This cover goes over the arched forearm frame of a wrist-driven prosthetic hand, anchors its five finger cords and takes the hand's thrust. From the middle of the wrist axis, x toward the fingertips and z toward the palm, the arch's outer crown is at z −36.2 from x −135 to −110, with a groove 30.2 wide, 2.8 long and 1.5 deep at x −131.1; two rails, 18 mm high at the arch and 16.4 mm at the front, run forward, slotted for 25 and 50 mm straps. Under the crown lie five sliding bars, 5.7 wide, 6 high and 7.4 apart, each pulled forward with 40 N and held by a 2.9 mm screw with a 5.5 mm head. At x −10.7, y ±37.7, z 1.6, the underside of a flexible link's 11.6 mm button must lock behind the cover; on the wrist axis, 5.3 mm cups in the hand press back with 100 N a side. Sweat and rain reach it; 40 a year.

One piece has to cover, anchor and bear, so I print it solid in PETG, standing on the flat roof of the cord housing. The five ways then open upward, need no support inside, and are closed by the frame.

Over the rails the skin is 1.4 mm thick, with a 0.2 mm gap for glue. The ways are 6.2 x 6.5 mm, leaving 1.2 mm walls. Behind them a cross wall 2.6 mm thick takes the screw heads: 40 N on the ring between a 5.5 mm head and a 3.4 mm hole is 2.7 MPa. The wall's foot enters the frame's groove, so the full 200 N bears on a 30 mm wide tenon and not on glue alone.

At each rail's end a 17 mm boss gives the link's button a face to lock behind. From it a horn with a 5 mm round nose reaches the wrist axis, leaning along the thrust. A 2 mm radius joins horn and boss.

CAD program (build123d, mm):

```python
"""Gauntlet skin."""

import math
from collections import namedtuple
from build123d import *

WRIST_BACK = 13  # the cords are tied off with the hand open and the wrist this far back
CORD_PITCH = 7.4  # side by side at the rim, the guide and the tensioners
SEAT_PLAY = 0.1  # a side, round hinges and links
WRIST_AXIS = (-1.5, -0.5, 0.5)
CHANNELS = {
    "Thumb": ((23.5, -15), [(10, 25, -14.3), (22, 30.5, -10), (36, 38, 0), (47, 42, 11)]),
    "Index": ((CORD_PITCH, -23.4), [(25, 10, -22.5), (55, 17, -20.5), (75, 23, -12.5)]),
    "Middle": ((0, -23.8), [(30, 1, -23.5), (55, 3, -22), (74, 4.5, -15)]),
    "Ring": ((-CORD_PITCH, -23.7), [(25, -9, -23), (52, -12, -22), (70, -15, -15)]),
    "Little": ((-2 * CORD_PITCH, -22.6), [(22, -18, -21.2), (46, -26, -20), (61, -32, -13.5)]),
}
LINK_Y = 31.2
LINK_REACH = 11
LINK_WIDTH = 3.8
Spool = namedtuple("Spool", "spot flange core button waist top lead")  # four diameters, the first of the flange's seat; from the inner face to the button's underside and its top; its lead-in
HEAD_SPOOL = Spool(19, 15.5, 10.4, 11.6, 6.6, 8, 1.1)  # in the rail
FOOT_SPOOL = Spool(10.6, 10.6, 9, 10, LINK_WIDTH, 5.9, 1.7)  # in the palm
BUTTON_PLAY = 0.3
FLANGE_THICK = 1.2
LINK_MOUTH = 6  # a seat's opening, which leaves the neck free to bend from core to core
HORN_D = 5
HORN_LEAN = 22
HORN_OUT = 6
HORN_ROOT = 2  # the radius in which it runs into the rail's boss
FRAME_THICK, SKIN_THICK, SKIN_INSET = 3, 1.4, 0.4
GLUE_LINE, SKIN_GAP = 0.1, 0.2  # under a flat face; between skin and frame, where a gap-filling glue takes up the prints' error
RAIL_SPLAY, RAIL_LEAN, RAIL_SLOPE, RAIL_HEIGHT = 3, 8, 7.3, 16.4
RAIL_GROWTH = 2  # a rail is so much deeper at its heel, where it bends most
RAIL_IN, RAIL_END = 0.8, -2.8  # its inner face, from the link's; its nose
BOSS_D, BOSS_OUT, BOSS_ROUND = 17, HEAD_SPOOL.waist - BUTTON_PLAY, 0.7
RAIL_ROUND = 0.95  # of half the rail's height, at its front end
STRAP_SLOTS, STRAP_SLOT_WIDTH = [(26, 28), (77.5, 52)], 3.4  # middle from the link's head, length
ARCH_REAR, ARCH_FRONT = -135, -110
HEEL_R, WINDOW_R = 24, 18
Bow = namedtuple("Bow", "crown knee slope top_r side_r")  # inside: the crown's height, its edge from the rail, the flank's slope, both bends
ARCH = Bow(-33.2, 19, 36, 6, 18)
HOUSING_WIDTH, HOUSING_HEIGHT, HOUSING_ROUND = 41, 8.1, 1.5
HOUSING_RECESS, HOUSING_BACK = 2.6, 2.6  # the screws' heads lie sunk, against a cross wall
TENON_WIDTH, TENON_DEEP, TENON_LEAD = 30, 1.5, 0.5  # the cross wall stands in a groove of the frame: it locates the skin and takes the cords' pull
HOUSING_FLARE = (2.5, 5, 4.5)  # its foot starts so high over the arch, and runs out and down into it
TENSIONER_SIZE = (28, 5.7, 6)
TENSIONER_PLAY = 0.25  # a side
SCREW_HOLE = 3.4
WRIST_RANGE = 58  # 45 past straight, where the palm's rim meets the rails' noses
FAR = 40  # how far cutting tools reach past a piece


def tan(degrees):
    return math.tan(math.radians(degrees))


WRIST = Rot(0, WRIST_BACK, 0)
HEAD = (WRIST * Pos(-LINK_REACH, LINK_Y, 0)).position
RAIL = Pos(HEAD) * Rot(0, 0, -RAIL_SPLAY)
LINKS = [Pos(HEAD.X, side * HEAD.Y, HEAD.Z) * Rot(-side * RAIL_LEAN, 0, 0) * WRIST * Rot(90 - side * 90, 0, 0) * Pos(LINK_REACH, 0, 0) for side in (1, -1)]
RIM_CLOSED = Plane(Rot(0, WRIST_BACK - WRIST_RANGE, 0) * Pos(-WRIST_AXIS[0], 0, 0) * Rot(0, 90, 0))  # the palm's rim at the end of the stroke
CORD_Y = {name: (2 - k) * CORD_PITCH for k, name in enumerate(CHANNELS)}
CORD_YS = list(CORD_Y.values())
HOUSING_FLOOR = ARCH.crown - FRAME_THICK
TENSIONER_Z = HOUSING_FLOOR - TENSIONER_PLAY - TENSIONER_SIZE[2] / 2
SCREW_SEAT = ARCH_REAR + HOUSING_RECESS


def link_seat(end, play):
    """The room for a link at the gauntlet (end -1) or at the palm (end 1), open to the inside and toward the neck."""
    spool = FOOT_SPOOL if end > 0 else HEAD_SPOOL
    steps = [(spool.spot, -LINK_WIDTH, FLANGE_THICK), (spool.core, FLANGE_THICK, spool.waist), (spool.button, spool.waist, spool.top)]
    with BuildPart() as seat:
        with Locations((end * LINK_REACH / 2, 0, 0)):
            Box(LINK_REACH, 2 * (LINK_WIDTH + SKIN_GAP), LINK_MOUTH)
        for diameter, start, stop in steps:
            with Locations((end * LINK_REACH, (start + stop) / 2, 0)):
                Cylinder(diameter / 2 + play, stop - start + 2 * SEAT_PLAY, rotation=(90, 0, 0))
        chamfer(seat.edges().sort_by(Axis.Y)[-1], spool.lead)
    return seat.part


def bow_section(bow, inner, outer):
    """One side of a bow from rail to crown, between two distances from its inside; across the rail, from the link's head."""
    with BuildSketch() as band:
        for out, mode in ((outer, Mode.ADD), (inner, Mode.SUBTRACT)):
            crown, rail = bow.crown - HEAD.Z - out, (out + RAIL_IN) / math.cos(math.radians(RAIL_LEAN))
            knee = RAIL_IN - bow.knee + out * tan(bow.slope / 2)
            hip = (crown + (rail - knee) * tan(bow.slope)) / (1 - tan(RAIL_LEAN) * tan(bow.slope))
            on_rail = [(rail + z * tan(RAIL_LEAN), z) for z in (hip, FAR)]
            with BuildLine():
                FilletPolyline((-2 * FAR, crown), (knee, crown), *on_rail, radius=(bow.top_r + out, bow.side_r + out))
                Polyline(on_rail[1], (-2 * FAR, FAR), (-2 * FAR, crown))
            make_face(mode=mode)
    return RAIL * (Plane.YZ.offset(FAR) * band.sketch)


def rail_point(x, off):
    """In side view, the point at x on the line that runs off the rail's middle by so much."""
    return x, HEAD.Z + (x - HEAD.X) * tan(RAIL_SLOPE) + off


def gauntlet_side(inner, outer, inset=0):
    """One rail with half of the rear arch, in one layer."""
    low, half = ARCH.crown - FAR / 2, RAIL_HEIGHT / 2 - inset
    with BuildPart() as side:
        extrude(bow_section(ARCH, inner, outer), -5 * FAR)
        with BuildSketch(Plane.XZ):
            with BuildLine():
                FilletPolyline((ARCH_REAR, low), rail_point(ARCH_REAR, half + RAIL_GROWTH), rail_point(RAIL_END, half), rail_point(RAIL_END, -half), rail_point(ARCH_FRONT, -half), (ARCH_FRONT, low), radius=(HEEL_R, RAIL_ROUND * half, RAIL_ROUND * half, WINDOW_R))
                Line((ARCH_FRONT, low), (ARCH_REAR, low))
            make_face()
        extrude(amount=2 * FAR, dir=(0, 1, 0), mode=Mode.INTERSECT)
        with BuildSketch(Plane.XZ):
            for back, length in STRAP_SLOTS:
                with Locations(rail_point(HEAD.X - back, 0)):
                    SlotOverall(length, STRAP_SLOT_WIDTH, rotation=RAIL_SLOPE)
        extrude(amount=2 * FAR, dir=(0, 1, 0), mode=Mode.SUBTRACT)
    return side.part


length, half, top = ARCH_FRONT - ARCH_REAR, HOUSING_WIDTH / 2, HOUSING_FLOOR - HOUSING_HEIGHT
inside = FRAME_THICK + SKIN_GAP
with BuildPart() as boss:
    with Locations(LINKS[0] * Pos(-LINK_REACH, 0, 0) * Rot(-90, 0, 0)):
        Cylinder(BOSS_D / 2, BOSS_OUT, align=(Align.CENTER, Align.CENTER, Align.MIN))
    fillet(boss.faces().sort_by(Axis.Y)[-1].edges(), BOSS_ROUND)
    extrude(bow_section(ARCH, -FRAME_THICK, inside + GLUE_LINE), -5 * FAR, mode=Mode.SUBTRACT)
with BuildPart() as horn:
    with BuildSketch(Plane.XZ.offset(-LINK_Y - HORN_OUT)) as outline:
        lean = HORN_LEAN - WRIST_BACK
        SlotCenterPoint(Vector(-HORN_D / 2, 0).rotate(Axis.Z, lean), (0, 0), HORN_D)
        with Locations((HEAD.X, HEAD.Z - HORN_OUT * tan(RAIL_LEAN))):  # its foot, inside the boss
            Circle(BOSS_D / 2 - SKIN_GAP)
        fillet(outline.vertices().sort_by(Axis.X)[:2], HORN_ROOT)
        Rectangle(LINK_REACH, HORN_D + 2 * HORN_ROOT, rotation=lean, mode=Mode.INTERSECT)
    extrude(amount=HORN_OUT)
    for out, keep in ((LINK_WIDTH + SKIN_GAP, Keep.TOP), (BOSS_OUT, Keep.BOTTOM)):
        split(bisect_by=Plane(LINKS[0] * Rot(-90, 0, 0)).offset(out), keep=keep)
with BuildPart() as housing:
    with BuildSketch(Plane.YZ.offset(ARCH_REAR)) as section:
        high, out, down = HOUSING_FLARE
        with BuildLine():
            for side in (1, -1):
                FilletPolyline((side * half, top), (side * half, HOUSING_FLOOR - high), (side * (half + out), HOUSING_FLOOR + down), radius=2 * HOUSING_ROUND)
            Line((half + out, HOUSING_FLOOR + down), (-half - out, HOUSING_FLOOR + down))
            Line((-half, top), (half, top))
        make_face()
        fillet(section.vertices().group_by(Axis.Y)[0], HOUSING_ROUND)
    extrude(amount=length)
    split(bisect_by=Plane.XZ, keep=Keep.BOTTOM)
    extrude(bow_section(ARCH, -FRAME_THICK, inside + SKIN_THICK / 2), -5 * FAR, mode=Mode.SUBTRACT)
with BuildPart() as skin:
    add([gauntlet_side(inside, inside + SKIN_THICK, SKIN_INSET), boss.part, housing.part])
    split(bisect_by=RIM_CLOSED, keep=Keep.BOTTOM)
    add(horn.part)
    add(LINKS[0] * link_seat(-1, SKIN_GAP), mode=Mode.SUBTRACT)  # the frame seats the link's core, the boss holds its button
    mirror(about=Plane.XZ)
    with Locations((SCREW_SEAT + HOUSING_BACK / 2, 0, HOUSING_FLOOR)):
        Box(HOUSING_BACK, TENON_WIDTH, 2 * TENON_DEEP)
    chamfer(skin.edges(Select.LAST).group_by(Axis.Z)[-1], TENON_LEAD)
    # Five ways for the tensioners and five pockets for the screws' heads, all of which the frame closes
    for x, depth in ((ARCH_FRONT, SCREW_SEAT + HOUSING_BACK - ARCH_FRONT), (ARCH_REAR, HOUSING_RECESS)):
        with BuildSketch(Plane.YZ.offset(x)):
            with Locations(*[(y, TENSIONER_Z) for y in CORD_YS]):
                Rectangle(TENSIONER_SIZE[1] + 2 * TENSIONER_PLAY, TENSIONER_SIZE[2] + 2 * TENSIONER_PLAY)
        extrude(amount=depth, mode=Mode.SUBTRACT)
    with BuildSketch(Plane.YZ.offset(SCREW_SEAT)):
        with Locations(*[(y, TENSIONER_Z) for y in CORD_YS]):
            Circle(SCREW_HOLE / 2)
    extrude(amount=HOUSING_BACK, mode=Mode.SUBTRACT)

result = skin.part
```
